A gimbal's camera pitches between two side pods; this part joins the roll drive behind the camera to the driven pod at +x. With the datum where roll (y, rearward) and pitch (x) axes cross, the roll drive's 20.6 mm rotor hub has its face at y = 34, the fixed drum behind it ends at y = 41.3 and takes a stop lug out to radius 11.85 mm, and the pitch drive's fixed hub, 20.6 × 3 mm, seats at x = 29 facing inward; both have three M1.6 screws on an 8 mm radius. The camera sweeps a radius of 26 mm, its side drum begins at x = 22.2 with a 36° stop lug that travels 180°, and the opposite pod's separate arm meets this part at x = −14.5, with 1.7 mm screws at y = 36, z = ±7.6 and 2.5 mm pegs at y = 31, z = ±7.6. Leads of 1.3 mm go to both pods, the camera weighs about 60 g at up to 3 g, and 100 are built a year.

The camera can't enter between two closed pods, so this part stops at x = −14.5 and the other arm is screwed on afterwards. The load is under 2 N, so leads and drive seats decide the shape. PA12 printed from powder gives the internal ducts without supports.

The side arm is 7.5 mm thick and 18 mm high. A 9 mm high duct with 1.3 mm side walls runs from the roll drum to the pod and out through the joint face. The roll drum's front is at y = 27.2, which clears the camera's sweep by 1.2 mm.

Both drums are 25.5 mm in diameter with 20.8 mm pilots. The pod has a stop groove for the camera's lug, a lead groove that lets the drive slide in, and a recess for a cap. The roll drum carries its own 36° lug.

At the joint, one peg gets a round 2.8 mm hole and the other a slot 3.4 mm high, so a small error in peg spacing doesn't jam them. Shallow flutes mark the shoulder.

The model, in CadQuery:

```python
"""Fork."""

import math
import cadquery as cq

SHELL = 1.5
PITCH_RANGE = (-45, 135)
ROLL_FACE = 47.5
PITCH_FACE = 29
FORK_OUTER, FORK_INNER = [(32, 0), (32, 23), (20, 40)], [(19, 27.5), (24.5, 20), (24.5, 0)]
FORK_HEIGHTS, FORK_DUCT, FORK_SPLIT = [(0, 9), (16, 9), (36, 12), (40, 12)], 9, -14.5
FORK_FLUTES, FORK_FLUTE, FORK_FLUTE_AT = 4, (10, 0.8, 0.4), (23.4, 28.2)  # on top of each shoulder
FORK_SCREWS = [(36, -7.6), (36, 7.6)]
FORK_PEGS = [(31, -7.6), (31, 7.6)]
DRUM_D = 25.5
SEAM = (6.2, 6.8)
DRUM_ROOM_D = 21.4
CAP_D = 23
CAP_T = 1
HUB_FLANGE_D = 20.6
HUB_FLANGE_T = 3
HUB_PILOT_D = 20.8
ROTOR_FACE = 13.5
CIRCLIP_ROOM_D = 10.6
JOINT_SCREW_R = 8
JOINT_SCREW_ANGLES = (60, 180, 300)
JOINT_HOLE = 1.9
LEAD_HOLE = 7
POD_BACK = -4
ROLL_FRONT = 20.3
LUG_RADII, LUG_HALF, LUG_Z, GROOVE_R, OVERRUN = (10.55, 11.55), 18, 3, 11.85, 3
PITCH_LUG = 210
ROLL_LUG = 180
LEAD_GROOVE_HALF = 10  # degrees, inside the pitch pod's drum
PILOT_17 = 1.35


def polar(radius, angle):
    return radius * math.cos(math.radians(angle)), radius * math.sin(math.radians(angle))


def turn(points, plane):
    """Revolves a profile of (radius, z) about the plane's normal."""
    profile = cq.Workplane(cq.Plane(plane.origin, plane.xDir, plane.yDir * -1))
    return profile.polyline(points).close().revolve(360, (0, 0), (0, 1))


def posts(d, z0, z1, plane, at=((0, 0),)):
    return cq.Workplane(plane).workplane(offset=z0).pushPoints(list(at)).circle(d / 2).extrude(z1 - z0)


def pads(size, z0, z1, plane, at=(0, 0)):
    return cq.Workplane(plane).workplane(offset=z0).center(*at).rect(*size).extrude(z1 - z0)


def sector(r0, r1, a0, a1, z0, z1, plane):
    middle = (a0 + a1) / 2
    return (
        cq.Workplane(plane)
        .workplane(offset=z0)
        .moveTo(*polar(r0, a0))
        .lineTo(*polar(r1, a0))
        .threePointArc(polar(r1, middle), polar(r1, a1))
        .lineTo(*polar(r0, a1))
        .threePointArc(polar(r0, middle), polar(r0, a0))
        .close()
        .extrude(z1 - z0)
    )


JOINT_HOLES = [polar(JOINT_SCREW_R, a) for a in JOINT_SCREW_ANGLES]
ROLL_JOINT = cq.Plane((0, ROLL_FACE, 0), (0, 0, 1), (0, -1, 0))
PITCH_JOINT = cq.Plane((PITCH_FACE, 0, 0), (0, 1, 0), (-1, 0, 0))
IDLER_JOINT = cq.Plane((-PITCH_FACE, 0, 0), (0, 1, 0), (1, 0, 0))
HUB_R = HUB_FLANGE_D / 2


def drum(joint, z0, z1):
    r = DRUM_D / 2
    return turn([(0, z0), (r - 0.4, z0), (r, z0 + 0.4), (r, z1 - 0.4), (r - 0.4, z1), (0, z1)], joint)


def capped_room(body, joint, floor, face):
    """The room for screw heads and leads, closed by a cap that lies flush in the face."""
    return (
        body
        .cut(posts(DRUM_ROOM_D, min(floor, face), max(floor, face), joint))
        .cut(posts(CAP_D, face - CAP_T, face + CAP_T, joint))
    )


def stator_seat(body, joint, lug, travel):
    """Pilot and screw holes for a stator hub, and the groove in which the rotor side's stop lug runs."""
    pilot = HUB_PILOT_D / 2
    room = DRUM_ROOM_D / 2
    reach = LUG_HALF + OVERRUN
    return (
        body
        .cut(turn([(0, 0), (pilot, 0), (pilot, HUB_FLANGE_T - 0.5), (room, HUB_FLANGE_T), (room, SEAM[0]), (0, SEAM[0])], joint))
        .cut(posts(CIRCLIP_ROOM_D, -SHELL, 0, joint))
        .cut(posts(JOINT_HOLE, -SHELL, 0, joint, JOINT_HOLES))
        .cut(sector(LUG_RADII[0] - 1, GROOVE_R, lug - travel[1] - reach, lug - travel[0] + reach, LUG_Z - 0.4, SEAM[0], joint))
    )


def lead_groove(body, joint):
    """From the drum's rim to its lead window: the drive's lead lies in it while the stator hub's flange slides past."""
    return body.cut(sector(HUB_R, GROOVE_R, -LEAD_GROOVE_HALF, LEAD_GROOVE_HALF, HUB_FLANGE_T, SEAM[0], joint))


def rotor_seat(body, joint, lug):
    """Pilot, screw holes and the leads' way for a rotor hub, and the stop lug."""
    pilot = HUB_PILOT_D / 2
    return (
        body
        .cut(turn([(0, SEAM[1]), (pilot + 0.3, SEAM[1]), (pilot, SEAM[1] + 0.5), (pilot, ROTOR_FACE), (0, ROTOR_FACE)], joint))
        .cut(posts(LEAD_HOLE, ROTOR_FACE, ROTOR_FACE + SHELL, joint))
        .cut(posts(JOINT_HOLE, ROTOR_FACE, ROTOR_FACE + SHELL, joint, JOINT_HOLES))
        .union(sector(*LUG_RADII, lug - LUG_HALF, lug + LUG_HALF, LUG_Z, SEAM[1] + 0.5, joint))
    )


def whole_fork():
    """Both arms of the fork with pods and roll drum, before the idler arm is parted from it."""
    plan = FORK_OUTER + [(-x, y) for x, y in reversed(FORK_OUTER)] + [(-x, y) for x, y in reversed(FORK_INNER)] + FORK_INNER
    side = FORK_HEIGHTS + [(y, -z) for y, z in reversed(FORK_HEIGHTS)]
    body = (
        cq.Workplane("XY")
        .polyline(plan).close()
        .extrude(DRUM_D / 2, both=True)
        .intersect(cq.Workplane("YZ").polyline(side).close().extrude(PITCH_FACE + 5, both=True))
        .faces("#Z and (not <Y)")
        .edges("not |Z")
        .chamfer(1)
    )

    (y0, z0), (y1, z1) = FORK_HEIGHTS[1:3]
    slant = math.degrees(math.atan2(FORK_OUTER[2][1] - FORK_OUTER[1][1], FORK_OUTER[2][0] - FORK_OUTER[1][0]))
    shoulder = cq.Plane((0, y0, z0), (1, 0, 0), (0, z0 - z1, y1 - y0))
    for hand in (-1, 1):
        flutes = (
            cq.Workplane(shoulder)
            .transformed(rotate=(0, 0, hand * slant), offset=(hand * FORK_FLUTE_AT[0], FORK_FLUTE_AT[1] - y0, 0))
            .rarray(1, 2 * FORK_FLUTE[1], 1, FORK_FLUTES)
            .slot2D(*FORK_FLUTE[:2])
            .extrude(-FORK_FLUTE[2])
        )
        body = body.cut(flutes)

    duct = cq.Workplane("XY").polyline(plan).close().offset2D(-1.3, "intersection").extrude(FORK_DUCT / 2, both=True)
    body = body.cut(duct).union(drum(ROLL_JOINT, SEAM[1], ROLL_FRONT))
    body = rotor_seat(body, ROLL_JOINT, ROLL_LUG)
    body = capped_room(body, ROLL_JOINT, ROTOR_FACE + SHELL, ROLL_FRONT)
    body = body.cut(pads((5, DRUM_D + 4), ROTOR_FACE + SHELL, ROLL_FRONT - CAP_T - 0.8, ROLL_JOINT))
    for joint in (PITCH_JOINT, IDLER_JOINT):
        body = body.union(drum(joint, POD_BACK, SEAM[0]))
    return body


part = whole_fork().cut(pads((120, 60), FORK_SPLIT - 40, FORK_SPLIT, "YZ"))
part = stator_seat(part, PITCH_JOINT, PITCH_LUG, PITCH_RANGE)
part = capped_room(part, PITCH_JOINT, -SHELL, POD_BACK)
part = part.cut(pads((DRUM_D / 4, 4), HUB_FLANGE_T - 2, HUB_FLANGE_T + 0.5, PITCH_JOINT, (DRUM_D / 2, 0)))
part = lead_groove(part, PITCH_JOINT)
part = part.cut(posts(PILOT_17, FORK_SPLIT, FORK_SPLIT + 5, "YZ", FORK_SCREWS))
# a hole for one peg of the idler arm, a slot for the other
part = part.cut(posts(2.8, FORK_SPLIT, FORK_SPLIT + 2.3, "YZ", FORK_PEGS[:1]))
part = part.cut(pads((2.8, 3.4), FORK_SPLIT, FORK_SPLIT + 2.3, "YZ", FORK_PEGS[1]).edges("|X").fillet(1))

result = part
```
